Enamelled wire on up to 325 V lies in the nine slots of a 60 mm long steel stator, and this part keeps it off the steel at about 130 °C. The slots lie between parallel-sided teeth 6.5 mm wide at 40° pitch, run from 20.7 to 29.3 mm from the axis measured along the tooth, have 0.9 mm corners and open inward through a 2.4 mm mouth that the wire enters by; a plastic insulator with the same slots, 2 mm thick there, sits on each end. The coil needs all but 0.8 mm of the width beside its tooth, and 18,000 pieces are used a year.

The wall is 0.5 mm, which leaves about 0.3 mm of the coil's 0.8 mm allowance free. That is ample insulation for 325 V and stiff enough to hold its shape while the coil is wound.

Polyester strip (PET, laminated with aramid for the heat) is drawn through a hot forming die that folds it to the slot's outline, then cut off. One continuous section suits 18,000 pieces a year and needs no mould.

It is 64 mm long, so it runs 2 mm into the insulator at each end and covers the steel's sharp edges, where wire is most easily cut. The gap along the mouth is 3 mm against the slot's 2.4 mm, so the liner's edges stay out of the wire's way. That leaves 0.3 mm of steel bare on each side. The liner has no lead-in and is slid in by hand.

The model, in CadQuery:

```python
"""Slot liner."""

import math
import cadquery as cq

SLOTS = 9
SHEETS = 120
SHEET_T = 0.5
STACK_L = SHEETS * SHEET_T
TOOTH_W = 6.5
SHOE_AT = 20.7
YOKE_AT = 29.3
SLOT_R = 0.9
LINER_T, LINER_MOUTH = 0.5, 3
CUFF = 2
COIL_AT = (SHOE_AT + YOKE_AT) / 2


def slot_outline():
    """A slot between two teeth, about +x."""
    half = math.radians(180 / SLOTS)
    c, s = math.cos(half), math.sin(half)
    (shoe_x, shoe_y), (yoke_x, yoke_y) = (
        (u * c + TOOTH_W / 2 * s, u * s - TOOTH_W / 2 * c) for u in (SHOE_AT, YOKE_AT)
    )
    points = [
        (SHOE_AT / c, 0),
        (shoe_x, -shoe_y),
        (yoke_x, -yoke_y),
        (YOKE_AT / c, 0),
        (yoke_x, yoke_y),
        (shoe_x, shoe_y),
    ]
    return cq.Sketch().polygon(points + points[:1]).vertices().fillet(SLOT_R).reset()


profile = (
    slot_outline()
    .wires()
    .offset(-LINER_T, mode="s")
    .reset()
    .rect(2 * COIL_AT, LINER_MOUTH, mode="s")
    .reset()
)

liner = cq.Workplane("XY").placeSketch(profile).extrude(STACK_L + 2 * CUFF)

result = liner
```
